Two thermoelectric modules give off about 125 W, which this part must pass to a fan's air. Positions are from the fan's axis; the fan is 120 mm square and stands 36 mm behind the modules' hot faces. The modules, 40 mm square, sit one above the other, 44 apart, with their common centre 7.5 below the axis. Four M3 screws at ±34.5, and 22 above and below that centre, clamp them with 600 N each through spring washers 7 across. Four M4 posts at ±70, 50.5 above and 58.5 below the axis, carry the part. The cover round it is 163 wide inside and closes 71 above the axis; air leaves at top and bottom. A thermostat with M3 screws 24 apart and a ring-lug thermistor must sense its temperature. The product needs one, 300 a year.

The air leaves above and below, so the fins stand upright and the section is constant: an extrusion in 6063-T6, sawn to 140 mm. Its flat face is skimmed for the modules.

Twenty-one fins, 1.6 mm thick and 27 high, give 21 x 2 x 27 x 140 mm = 0.16 m². They stop 1 mm short of the fan. The gaps of 4.15 mm are about 6.5 times as deep as wide, which an extrusion die can manage.

The fin pitch of 5.75 mm puts a fin's centre exactly on each clamp screw, at 6 x 5.75 = 34.5 mm. An 8 mm bore for head and washer then removes part of that fin only and misses its neighbours.

The base is 8 mm thick. Two screws a side bend it with 1,200 N x 24.5 mm, about 33 MPa over the modules' 84 mm. Ears 6 mm thick widen it to 160 mm for the posts, thermostat and thermistor.

CAD program (build123d, mm):

```python
"""Hot sink."""

from build123d import *

SIDES = (-1, 1)
CLEAR = {2.5: 2.9, 3: 3.4, 4: 4.5}
PELTIER_PITCH = 44
COOLER_Z = 145
FIN, FIN_ROOT, FIN_TIP = 1.6, 0.8, 0.5
HOT_Z = 152.5
HOT_L = 140
HOT_BASE = 8
HOT_FIN_H = 27
HOT_FINS = 21
HOT_PITCH = 5.75
HOT_W = 160
EAR_T = 6
POST_X = 70
POST_Z = (94, 203)
STACK_X = 6 * HOT_PITCH
STACK_BORE = 8
CUTOUT_PITCH = 24
STACK_SCREWS = [(s * STACK_X, k * PELTIER_PITCH / 2) for s in SIDES for k in SIDES]
POSTS = [(s * POST_X, z) for s in SIDES for z in POST_Z]
UP = (0, 0, 1)
FRONT = (0, -1, 0)
BACK = (0, 1, 0)


def at(x, y, z, way=UP, turn=0):
    """A place whose own z axis points the given way."""
    return Location(Plane((x, y, z), (0, 1, 0) if way[0] else (1, 0, 0), way)) * Rot(0, 0, turn)


def drilled(places, d, depth=None):
    with Locations(*places):
        Hole(d / 2, depth) if depth else Cylinder(d / 2, 40, mode=Mode.SUBTRACT)


def hot_section():
    """The extrusion, with its flat face on y = 0."""
    fins = [(k - HOT_FINS // 2) * HOT_PITCH for k in range(HOT_FINS)]
    with BuildSketch() as section:
        Rectangle(2 * fins[-1] + FIN, HOT_BASE, align=(Align.CENTER, Align.MIN))
        Rectangle(HOT_W, EAR_T, align=(Align.CENTER, Align.MIN))
        with Locations(*[(x, HOT_BASE) for x in fins]):
            Rectangle(FIN, HOT_FIN_H, align=(Align.CENTER, Align.MIN))
        fillet(section.vertices().filter_by(lambda v: abs(v.Y - HOT_BASE) < 0.01 and abs(v.X) < fins[-1]), FIN_ROOT)
        fillet(section.vertices().group_by(Axis.Y)[-1], FIN_TIP)
    return section.sketch


HOT_CLEAR = [(x, z - HOT_Z) for x, z in POSTS]
HOT_TAPPED = [(POST_X, k * CUTOUT_PITCH / 2) for k in SIDES] + [(-POST_X, 0)]
HOT_STACK = [(x, z + COOLER_Z - HOT_Z) for x, z in STACK_SCREWS]

with BuildPart() as hot:
    extrude(hot_section(), HOT_L / 2, both=True)
    drilled([at(x, 0, z, FRONT) for x, z in HOT_CLEAR], CLEAR[4], EAR_T)
    drilled([at(x, 0, z, FRONT) for x, z in HOT_TAPPED], 3, EAR_T)
    drilled([at(x, 0, z, FRONT) for x, z in HOT_STACK], CLEAR[3], HOT_BASE)
    drilled([at(x, HOT_BASE + HOT_FIN_H, z, BACK) for x, z in HOT_STACK], STACK_BORE, HOT_FIN_H)

result = hot.part
```
